This part is both frame and guide of a small ball screw axis. Datum: centre of the underside at the motor end; x across, y along, z up.

- End housings bolt on at y 0 and y 300: M4 at x ±25.5, z 5.5 and 16; 3 mm dowels at x ±19, z 3.5.
- The carriage rolls on one row of 4 mm balls a side, centred at x ±19.6, z 14, with 45° contact. A 0.6 mm wire runs beside each row at x ±22.
- The carriage is 38.4 wide from z 7.5 to 22 and wider above. Its side seals rub on a face at z 21, x ±24.4 to ±24.8. The lips of its rubber end seals wipe the channel's floor and walls, pressed on by 0.15 mm, and the tracks.
- Six M5 socket head screws (heads 5 high) hold it to the bed at x ±15, y 50, 150 and 250.
- Held at the outer feet only, it may sag 0.02 mm under 300 N.
- Switch rail: M2.5 in each side at y 50 and 250, z 9.
- Width up to 70; indoors, greased.
- 1,500 a year.

Sag and the ball rows lead to a U-section in steel. With a 6.5 mm floor and walls 9.5 mm thick, the second moment is about 20,000 mm4, and the sag is 300 × 200³ / (48 × 205,000 × 20,000) = 0.012 mm.

The floor's thickness also comes from the feet: a 5 mm head lies flush and leaves 1.5 mm beneath it. The counterbores just fit between the centre gutter and the walls.

C45 is milled from flat bar, which needs no tooling at this volume. It takes induction hardening along the tracks, which are then form ground as gothic arches. A relief 1.5 mm high behind each arch, out to x ±22.5, gives the wire 0.2 mm at its back. The balls touch at 45°, so the relief costs no contact.

Only a strip 5 mm high along each side has the full 60 mm width, so the rest of the sides needs no grinding. A 0.5 mm chamfer at the tail leads in balls and seals.

CAD program (CadQuery, mm):

```python
"""Rail."""

import math
import cadquery as cq

M2_5, M4, M5 = 2.5, 4, 5
PITCH = {M2_5: 0.45, M4: 0.7}
CLEAR = {M5: 5.5}
DRILL_POINT = 140
LEAD_IN, THREAD_LEAD_IN = 0.3, 0.2
EDGE, ROOT_R = 0.5, 0.5
RAIL_L, RAIL_W, RAIL_H = 300, 60, 21
CHANNEL_W, FLOOR = 40, 6.5
GUTTER_W, GUTTER_DEEP = 20, 1.2
DATUM_H, SIDE_RELIEF = 5, 0.5
RAIL_TOP_W, BEVEL_ANGLE, RAIL_LIP = 50, 30, 1
FOOT_ROWS, FOOT_FIRST, FOOT_PITCH, FOOT_PAIRS = 30, 50, 100, 3
FOOT_SINK_D, FOOT_SINK, FOOT_RIM = 9.5, 5, 0.15  # ISO 4762 M5 heads lie flush, and the rims are broken, under the end seals' lips
SWITCH_Y, SWITCH_Z, SWITCH_DEEP = (50, 250), 9, 4  # M2.5 for a switch rail
END_SCREW_X, END_SCREW_Z, END_SCREW_DEEP = 25.5, (5.5, 16), 9  # M4
DOWEL_D = 3
DOWEL_X = 19
DOWEL_Z = 3.5
DOWEL_IN, DOWEL_ROOM, DOWEL_PRESS = 6, 1, 0.02
CONFORMITY = 0.52
TRACK_PLAY = 0.005  # balls picked in grades of 0.001 take this up and preload nut and guide; they are drawn at nominal size
GUIDE_BALL, TRACK_X, TRACK_Z = 4, 19.6, 14
WIRE_RELIEF_W = 1.5
WIRE_RELIEF_X = 22.5
SIDES = (-1, 1)
FOOT_HOLES = [(s * FOOT_ROWS / 2, FOOT_FIRST + k * FOOT_PITCH) for k in range(FOOT_PAIRS) for s in SIDES]
END_SCREWS = [(s * END_SCREW_X, z) for s in SIDES for z in END_SCREW_Z]
DOWELS = [(s * DOWEL_X, DOWEL_Z) for s in SIDES]


def across(y):
    """The section plane at y; its normal points to the motor."""
    return cq.Workplane("XZ", origin=(0, y, 0))


def facing(y, way):
    """The plane on the face at y, with its normal along way * y and its local y up."""
    return cq.Plane(origin=(0, y, 0), xDir=(-way, 0, 0), normal=(0, way, 0))


def mirrored(half):
    return [*half, *((-x, z) for x, z in reversed(half))]


def turned(outline):
    """A solid of revolution about z from its (radius, z) outline."""
    return cq.Workplane("XZ").polyline(outline).close().revolve(360, (0, 0, 0), (0, 1, 0)).val()


def placed(tool, plane, points):
    """Copies of a tool at points on a plane."""
    return cq.Workplane(plane).pushPoints(points).eachpoint(lambda loc: tool.moved(loc), True)


def point_length(d, angle=DRILL_POINT):
    return d / 2 / math.tan(math.radians(angle / 2))


def bored(d, depth, lead=LEAD_IN):
    """A hole down from z = 0 with a lead-in, ending in the drill's point."""
    return turned([(0, -depth - point_length(d)), (d / 2, -depth), (d / 2, -lead), (d / 2 + lead, 0), (0, 0)])


def tapped(d, depth, lead=THREAD_LEAD_IN):
    """A blind thread down from z = 0; the tap drill goes three pitches further."""
    core, end = d - PITCH[d], depth + 3 * PITCH[d]
    return turned([(0, -end - point_length(core)), (core / 2, -end), (core / 2, -depth), (d / 2, -depth), (d / 2, -lead), (d / 2 + lead, 0), (0, 0)])


def foot_hole():
    """A through hole with a sink for the screw's head, down from z = 0; it also clears the channel's root fillet."""
    clear, sink = CLEAR[M5] / 2, FOOT_SINK_D / 2
    return turned([
        (0, -FLOOR), (clear, -FLOOR), (clear, -FOOT_SINK), (sink, -FOOT_SINK), (sink, -FOOT_RIM),
        (sink + FOOT_RIM, 0), (sink + FOOT_RIM, ROOT_R), (0, ROOT_R)])


def arch_arcs(ball):
    """Radius of a track's flanks, and how far their centres lie off the ball's in each direction."""
    return CONFORMITY * ball + TRACK_PLAY, (CONFORMITY - 0.5) * ball * math.cos(math.radians(45))


def track(side):
    """A gothic arch round the balls' centres, pointing outwards, along the whole rail."""
    radius, off = arch_arcs(GUIDE_BALL)
    x, tip, rise = side * (TRACK_X - off), math.sqrt(radius**2 - off**2), radius - off
    return (
        across(RAIL_L)
        .moveTo(x - tip, TRACK_Z)
        .threePointArc((x, TRACK_Z + rise), (x + tip, TRACK_Z))
        .threePointArc((x, TRACK_Z - rise), (x - tip, TRACK_Z))
        .close()
        .extrude(RAIL_L)
    )


side = RAIL_W / 2 - SIDE_RELIEF
bevel = (side - RAIL_TOP_W / 2) * math.tan(math.radians(BEVEL_ANGLE))
rail = (
    across(RAIL_L)
    .polyline(mirrored([
        (RAIL_W / 2 - EDGE, 0), (RAIL_W / 2, EDGE), (RAIL_W / 2, DATUM_H), (side, DATUM_H), (side, RAIL_H - bevel), (RAIL_TOP_W / 2, RAIL_H),
        (CHANNEL_W / 2 + RAIL_LIP, RAIL_H), (CHANNEL_W / 2, RAIL_H - RAIL_LIP), (CHANNEL_W / 2, FLOOR),
        (GUTTER_W / 2, FLOOR), (GUTTER_W / 2 - GUTTER_DEEP, FLOOR - GUTTER_DEEP)]))
    .close()
    .extrude(RAIL_L)
    .edges("|Y")
    .filter(lambda e: math.dist((abs(e.Center().x), e.Center().z), (CHANNEL_W / 2, FLOOR)) < 0.01)
    .fillet(ROOT_R)
)
for s in SIDES:
    rail = rail.cut(track(s))
# the retaining wires run in the tracks' roots
rail = rail.cut(across(RAIL_L).center(0, TRACK_Z).rect(2 * WIRE_RELIEF_X, WIRE_RELIEF_W).extrude(RAIL_L))

rail = (
    rail.faces(">Y")
    .edges()
    .filter(lambda e: abs(e.Center().x) < WIRE_RELIEF_X + 0.01 and e.Center().z > EDGE)
    .chamfer(EDGE)  # leads the carriage's balls and seals in at the tail
)

rail = rail.cut(placed(foot_hole(), cq.Plane.XY(origin=(0, 0, FLOOR)), FOOT_HOLES))
for y, way in ((0, -1), (RAIL_L, 1)):
    rail = rail.cut(placed(tapped(M4, END_SCREW_DEEP), facing(y, way), END_SCREWS))
    rail = rail.cut(placed(bored(DOWEL_D - DOWEL_PRESS, DOWEL_IN + DOWEL_ROOM), facing(y, way), DOWELS))
for s in SIDES:
    flank = cq.Plane(origin=(s * side, 0, 0), xDir=(0, s, 0), normal=(s, 0, 0))
    rail = rail.cut(placed(tapped(M2_5, SWITCH_DEEP), flank, [(s * y, SWITCH_Z) for y in SWITCH_Y]))

result = rail
```
